The backbone of a bedside knee exerciser, 300 a year, encloses a screw-driven carriage and takes 250 N from its skid anywhere between feet 595 mm apart. Measured from the foot end, underside and centreline: end blocks 94 wide, from 6.5 to 45 high, have their outer faces at 0 and 876 and are pulled down by M6 screws from below at 9 and 867, 40.5 to each side; M5 screws from the base plates arrive on the same lines at 246 and 754; the carriage is 82 wide and reaches up to 53, its 50 wide skid hangs at 3 and must touch after 0.5 of sag, and its 6 mm blade rises through the top between two rubber lips 1.2 thick. It passes through housing openings 101 wide and 60 high, must let spilled liquid out, and carries a 2.6 mm switch lead along the outside of its far wall.

One constant section with features inside and out, 886 mm long, suits an extrusion in 6063-T6, sawn, drilled and anodised. It is 100 × 58 mm with 2.5 mm walls. The floor's top is then at 2.5, which leaves the skid its 0.5. As a beam it has about 453,000 mm⁴, so 250 N at mid-span gives under 3 MPa.

Walls of 2.5 are too thin to tap, so the lower corners thicken into ledges 6.5 high. The end blocks stand on them. The M5 screws find their thread there, and the M6 screws pass through 6.6 holes.

The top slot is 14 wide: the 6 mm blade has 4 each side, for the lips to wrap the edges and bend. Five 8 mm holes drain the floor. The lead snaps into a 2.8 mm round groove through a 2.2 mm mouth, which the die gives at no extra cost.

The part in CadQuery (millimetres):

```python
"""Rail. X runs along it from the foot end, which lies at -486; Y is across from the centreline, toward the far side; Z is up from the underside."""

import cadquery as cq

SIDES = (-1, 1)  # near, far
RAIL_X, RAIL_W, RAIL_H, RAIL_WALL, RAIL_R, RAIL_SLOT = (-486, 400), 100, 58, 2.5, 8, 14
LEDGE_Y, LEDGE_H, BOLT_Y = 35, 6.5, 40.5  # tapped ledges in the rail's lower corners
DRAIN_D = 8
RAIL_DRAINS = (-456, -200, 0, 200, 340)
RAIL_BOLTS = (-240, 268)
CHANNEL_AT = (48, 3.6)
CHANNEL_D = 2.8
CHANNEL_MOUTH = 2.2
BLOCK_T = 18
BLOCK_X = (RAIL_X[0], 390)  # outer faces


def rounded_outline(corners):
    """A closed outline from (x, y) or (x, y, radius) corners."""
    points = [c[:2] for c in corners]
    outline = cq.Sketch().polygon(points + points[:1])
    for x, y, r in (c for c in corners if len(c) == 3):
        outline = outline.vertices(cq.selectors.NearestToPointSelector((x, y, 0))).fillet(r).reset()
    return outline


CLEAR = {3: 3.4, 4: 4.5, 5: 5.5, 6: 6.6}


def rail_section():
    w, slot, inside = RAIL_W / 2, RAIL_SLOT / 2, RAIL_W / 2 - RAIL_WALL
    half = [(w, 0, 2), (w, RAIL_H, RAIL_R), (slot, RAIL_H), (slot, RAIL_H - RAIL_WALL), (inside, RAIL_H - RAIL_WALL, RAIL_R - RAIL_WALL),
            (inside, LEDGE_H), (LEDGE_Y, LEDGE_H, 1), (LEDGE_Y - 4, RAIL_WALL, 3)]
    y, z = CHANNEL_AT
    return (
        rounded_outline(half + [(-c[0], *c[1:]) for c in half[::-1]])
        .push([(y, z)])
        .circle(CHANNEL_D / 2, mode="s")
        .reset()
        .push([(y + CHANNEL_D / 2, z)])
        .rect(CHANNEL_D, CHANNEL_MOUTH, mode="s")
        .reset()
    )


def block_bolts():
    return [BLOCK_X[0] + BLOCK_T / 2, BLOCK_X[1] - BLOCK_T / 2]


rail = (
    cq.Workplane("YZ", origin=(RAIL_X[0], 0, 0))
    .placeSketch(rail_section())
    .extrude(RAIL_X[1] - RAIL_X[0])
)
for places, d in ((RAIL_BOLTS, 5), (block_bolts(), CLEAR[6])):
    rail = rail.cut(
        cq.Workplane("XY")
        .pushPoints([(x, s * BOLT_Y) for x in places for s in SIDES])
        .circle(d / 2)
        .extrude(LEDGE_H + 1)
    )
rail = rail.cut(
    cq.Workplane("XY")
    .pushPoints([(x, 0) for x in RAIL_DRAINS])
    .circle(DRAIN_D / 2)
    .extrude(RAIL_WALL)
)

result = rail
```
